Our force sensor does not fit a robot's standard tool face, so a piece must go between them. Datum: tool face z 0, sensor toward −z.

The tool face (ISO 9409-1-50-4-M6) has a recess Ø31.5 H7, 6.5 mm deep, four M6 holes 9 mm deep at r 25, at 45° and every 90°, and a 6 mm dowel hole at r 25, 270°.

The sensor is a cup with a flat floor. Its Ø61 bore slides over the piece and its floor comes to z −12. Six M3 screws come in radially through its wall at z −6, at 0° and every 60°. Once the sensor is on, nothing under it can be reached, and its floor may rest on a flat face, but nothing may stand out against it.

It passes forces up to 200 N in any direction, and must not shift, or the readings drift. Workshop air. 2,000 a year.

The piece is a thick disc, turned from 6061-T6, then milled and drilled. At 2,000 a year it needs no tooling of its own.

A pilot Ø31.46 and 4 mm high centres it in the tool's recess, and the dowel hole fixes its angle. Outside it is Ø60.96, so the sensor slides on with 0.04 mm of play. It fills the sensor's 12 mm depth.

The M6 heads must not touch the sensor's floor. Button heads are 3.3 mm high and sit in pockets 3.5 mm deep, 11 mm wide and open to the rim. Under them 8.5 mm of metal remains, so a 16 mm screw engages 7.5 mm.

The six M3 threads run in from the rim between the M6 holes. The closest pair, 15° apart, leaves 25 × sin 15° − 3.3 − 1.5 = 1.7 mm of metal. The centre is bored out to Ø20.

CAD program (OpenSCAD, mm):

```openscad
// Adapter plate.

$fn = 96;

M3_PITCH = 0.5;
M6_CLEAR = 6.6;
SHORT_THREAD = 5.5;
SLIP = 0.02;
ISO_RECESS_R = 15.75;
ISO_BOLT_R = 25;
ISO_BOLTS = [45, 135, 225, 315];
ISO_DOWEL = 6;
ADAPTER_R = 30.5;
ADAPTER = 12;
HEAD_POCKET = 11;
HEAD_DEPTH = 3.5;
LOCK_SCREWS = [0, 60, 120, 180, 240, 300];
LOCK_Z = -6;
BORE_R = 10;
PILOT = 4;
eps = 0.01;

// A place whose z points away from the axis.
module radial(r, angle, z)
    rotate([0, 0, angle]) translate([r, 0, z]) rotate([0, 90, 0]) children();

// A blind tapped hole below z = 0, with the tap drill two pitches deeper.
module tapped(size, pitch, depth) {
    core_r = (size - pitch) / 2;
    end = -depth - 2 * pitch;
    rotate_extrude()
        polygon([
            [0, 0], [size / 2, 0], [size / 2, -depth],
            [core_r, -depth], [core_r, end], [0, end - core_r * tan(20)]
        ]);
}

module adapter_profile() {
    pilot_r = ISO_RECESS_R - SLIP;
    outer_r = ADAPTER_R - SLIP;
    polygon([
        [BORE_R, -ADAPTER + 0.5], [BORE_R + 0.5, -ADAPTER],
        [outer_r - 0.8, -ADAPTER], [outer_r, -ADAPTER + 0.8],
        [outer_r, -0.3], [outer_r - 0.3, 0],
        [pilot_r, 0],
        [pilot_r, PILOT - 0.5], [pilot_r - 0.5, PILOT],
        [BORE_R + 0.5, PILOT], [BORE_R, PILOT - 0.5]
    ]);
}

// A bolt hole with a head pocket that is open to the rim.
module bolt_cut() {
    translate([ISO_BOLT_R, 0, -ADAPTER - eps]) {
        linear_extrude(HEAD_DEPTH + eps)
            hull()
                for (x = [0, HEAD_POCKET])
                    translate([x, 0]) circle(d = HEAD_POCKET);
        cylinder(d = M6_CLEAR, h = ADAPTER + 2 * eps);
    }
}

difference() {
    rotate_extrude($fn = 192) adapter_profile();
    for (a = ISO_BOLTS)
        rotate([0, 0, a]) bolt_cut();
    translate([0, -ISO_BOLT_R, -ADAPTER - eps])
        cylinder(d = ISO_DOWEL, h = ADAPTER + 2 * eps);
    for (a = LOCK_SCREWS)
        radial(ADAPTER_R, a, LOCK_Z) tapped(3, M3_PITCH, SHORT_THREAD);
}
```
